The filter grid on a compressor's base needs an upright at each side to tie its crossbars together and set its distance from the wall. That makes 3,000 uprights a year.

There are four crossbars of 3 mm wire, at heights of 0, 93, 162 and 182 mm from the lowest one's axis. At both ends each crossbar turns square toward the wall, and its leg passes through a 3.5 mm hole. Clips behind the wall keep the grid from coming out. Nothing yet keeps it from being pushed in, and the foam mat behind the crossbars needs 10 mm of room.

Yours runs along the outer side of the four legs and may sink 0.3 mm into them where they are joined. Expect knocks, dust and damp from washing.

Two jobs are asked for: join four legs, and stop the grid at the right depth. A straight wire laid against the wall does both. It can't enter the 3.5 mm leg holes, because it is joined across the legs beside them.

- **Stock:** 3 mm mild steel wire, fed straight and cut to length, with 0.3 mm chamfers on the ends. It is zinc plated after welding, so the joints are protected as well.
- **Place:** its axis is 1.5 mm off the wall, so the wire touches the wall over its full length. The crossbars are welded with their inner side 10 mm out, which keeps the mat's room.
- **Length:** 188 mm. It starts 2 mm below the lowest axis and ends 4 mm above the highest, so all four welds lie on full wire.

The part in CadQuery (millimetres):

```python
"""Grid stile, upright from its lower end at z = 0; the lowest crossbar's axis is at z = 2.

STILE_ZS are the heights of its ends over the underside of the compressor's base.
"""

import cadquery as cq

WIRE_D = 3
STILE_ZS = (35, 223)

d = WIRE_D
length = STILE_ZS[1] - STILE_ZS[0]

result = (
    cq.Workplane("XY")
    .circle(d / 2)
    .extrude(length)
    .faces("<Z or >Z")
    .edges()
    .chamfer(d / 10)
)
```
